Lamps hang below the steel frame of a small submarine, and each needs an arm to hang from.

- The lamp weighs 1.4 kg. It pivots on an M8 bolt, 16 mm long, which screws into the lamp's 12 mm thick ear.
- At five places the bolt's axis is about 145 mm below a flat underside of the frame; one of these arms leans 8°. At two it is 145 mm below the top of a level tube, 50 mm across, and just in front of it. The lamp's middle hangs 60 mm below the bolt.
- The lamp must tilt about the bolt and stay where it is clamped.
- A deck hand may push the lamp with 150 N, from any side.
- The frame is welded steel; it is painted after the arms are on. Everything is submerged in the sea.
- Six lamps and one spare place make seven arms a year.

The arm is a flat strip of S355, cut by laser, welded to the frame by its square end, or at the two tubes flat against their side, and painted. The lamp's ear lies flat on its face, so the bolt clamps the tilt by friction, without further parts.

The worst push is across the strip's thin side. At the weld it gives 150 × 205 / (30 × 6² / 6) = 171 MPa, about half of the steel's yield. That settles the section of 30 × 6 mm: at 4 mm thick the same push would give 384 MPa and bend it for good. The 6 mm also leave 10 mm of the bolt in the ear's thread.

The strip is 160 mm long, with a 9 mm hole 15 mm from its end. That leaves 10.5 mm of steel beside and below the hole. The free corners are rounded to 14 mm, so that lines slide off.

The model, in CadQuery:

```python
"""Lamp tab. Its upper end, at the frame, is on x = 0, and +x points down."""

import cadquery as cq

LAMP_TAB_L = 160
LAMP_TAB_T = 6


def bar(w, t, length, holes=(), r=0):
    """Flat stock from the origin along +x, t thick from z = 0; holes are (x, y, d)."""
    p = cq.Workplane("XY").box(length, w, t, centered=(False, True, False))
    if r:
        p = p.edges("|Z and >X").fillet(r)
    for x, y, d in holes:
        p = p.cut(cq.Workplane("XY").center(x, y).circle(d / 2).extrude(t))
    return p


def make_lamp_tab():
    return bar(30, LAMP_TAB_T, LAMP_TAB_L, [(LAMP_TAB_L - 15, 0, 9)], r=14)


result = make_lamp_tab()
```
